Part of a wearable lifting aid: it keeps a stretched elastic band on its roller while the wearer bends and twists.

- The roller is 18 mm outside, 50 mm long, and turns on a fixed 16 mm tube. Datum: the roller's middle on the tube's axis.
- The tube ends 35 mm outward of the datum. This part also covers that raw end.
- A 3 mm pin, 20 mm long, crosses the tube upright, 30.5 mm outward, and may hold this part.
- The band is 50 mm wide and 1.5 mm thick. It passes behind the roller and must not jump off when slack.
- In a twist the band leans up to 7° at 110 N, so it pushes sideways with about 13 N.
- The roller must stay in place and turn freely.
- Its outer end lies near the wearer's clothes, so no sharp rim there. 400 a year.

Thirteen newtons sideways is little, but the shape is awkward: two cheeks, a bridge and a closed cap in one piece. At 400 a year that suits PA12 printed from powder, which needs no mould and no supports.

The cheeks are 3 mm thick and stand 52 mm apart, 1 mm clear of the band on each side. They also hold the roller captive, so it needs no rings. The roller is put between them before the guide is pushed on to the tube.

A bridge joins the cheeks behind the roller. It leaves a 4 mm gap for the 1.5 mm band, so a slack band stays in. It is printed lying along the layers, which is its strong direction.

On the outer side a cup 10 mm deep covers the tube's end and takes the 3 mm pin 4.5 mm in from its mouth. Its floor is 1.5 mm thick with a rounded rim. The bore is 16.3 mm, for an easy push fit.

The cup's floor lies 36 mm outward, 1 mm beyond the tube's end. Print and saw cut can each stray by 0.3 mm, together 0.6 mm, so against a floor at 35 mm the tube could strike up to 0.6 mm before the pin's holes meet. With the 1 mm, at least 0.4 mm stays free. The cup's end thus lies 37.5 mm outward.

The part in build123d (millimetres):

```python
"""Band guide. Two cheeks and a bridge keep the band on its roller; the cup at +x caps the tube. +y is behind, and z is up."""

from build123d import *

CHEEK, SLOT_PLAY = 3, 1
BAND_X = 80
SPREADER = 16
ROLLER = 18
ROLLER_PLAY = 0.3
SPREADER_PIN = 3
BAND_GUIDE, BAND_GUIDE_CUP, BAND_GUIDE_END, BAND_GUIDE_GAP, BAND_GUIDE_BRIDGE = 20, 9, 1.5, 4, 7
TUBE_ROOM = 1  # the tube reaches BAND_GUIDE_CUP into the cup, and the floor lies so far beyond its end
LEAD_IN = 0.5
BELT_WEB = 50
BAND_WAY = BELT_WEB / 2 + SLOT_PLAY  # from a band's middle to the cheeks of its guide

bridge = ROLLER / 2 + BAND_GUIDE_GAP
with BuildPart() as guide:
    with BuildSketch(*[Plane.YZ.offset(x) for x in (-BAND_WAY - CHEEK, BAND_WAY)]):
        Circle(BAND_GUIDE / 2)
        Polygon((0, -ROLLER / 2), (bridge + CHEEK, -BAND_GUIDE_BRIDGE / 2), (bridge + CHEEK, BAND_GUIDE_BRIDGE / 2), (0, ROLLER / 2), align=None)
    extrude(amount=CHEEK)
    with Locations((0, bridge + CHEEK / 2)):
        Box(2 * BAND_WAY, CHEEK, BAND_GUIDE_BRIDGE)
    with BuildSketch(Plane.YZ.offset(BAND_WAY)):
        Circle(BAND_GUIDE / 2)
    extrude(amount=BAND_GUIDE_CUP + TUBE_ROOM + BAND_GUIDE_END)
    fillet(guide.edges().sort_by(Axis.X)[-1], BAND_GUIDE_END)
    with BuildSketch(Plane.YZ.offset(BAND_WAY + BAND_GUIDE_CUP + TUBE_ROOM)):
        Circle((SPREADER + ROLLER_PLAY) / 2)
    extrude(amount=-BAND_X, mode=Mode.SUBTRACT)
    chamfer(guide.edges(Select.LAST).filter_by(GeomType.CIRCLE).sort_by(Axis.X)[::2], LEAD_IN)
    with Locations((BAND_WAY + BAND_GUIDE_CUP / 2, 0)):
        Cylinder(SPREADER_PIN / 2, 2 * BAND_GUIDE, mode=Mode.SUBTRACT)

result = guide.part
```
